- Carries the rating label of a current transformer that has no flat metal face for one.
- Held at the end of the rubber frame by a cable tie, 4.8 mm wide and 1.3 thick, which also holds the output leads. The tie runs across the tag and must pass through it, so that the tag cannot slide out.
- Datum: the tie's centre line. The label, 32 x 31 mm, is stuck on with its centre 19.5 mm below that line, and must be fully backed.
- Space across the frame: 55 mm.
- The rubber beneath can reach about 100 °C.
- 1500 a year, without a moulding tool.

A flat plate with two holes does the job, so it is die-cut from 0.8 mm clear polycarbonate. That stays stiff at 100 °C and needs only a steel-rule die.

The holes are 6 mm across, for a tie 4.8 wide, and 26 mm apart. The tie bears on the 20 mm between them. Outside each hole 3.5 mm of material is left at the side, and 4.5 mm above.

The label's top edge lies 4 mm below the tie's line, and so 1 mm clear of the holes. Backing the whole label gives a tag of 39 x 45 mm: 3.5 mm of margin at each side and 2.5 below. The corners are R5, so that they don't catch a hand or a wire.

CAD program (CadQuery, mm):

```python
"""Tag, about the middle of its back face, with +y up. The tie's centre line lies at y = TAG_DROP, and the label goes on the +z face."""

import cadquery as cq

TAG_W, TAG_H, TAG_T, TAG_R = 39, 45, 0.8, 5
TAG_HOLE, TAG_PITCH, TAG_DROP = 6, 26, 15

result = (
    cq.Workplane("XY")
    .box(TAG_W, TAG_H, TAG_T, centered=(True, True, False))
    .edges("|Z")
    .fillet(TAG_R)
    .cut(
        cq.Workplane("XY")
        .pushPoints([(-TAG_PITCH / 2, TAG_DROP), (TAG_PITCH / 2, TAG_DROP)])
        .circle(TAG_HOLE / 2)
        .extrude(TAG_T)
    )
)
```
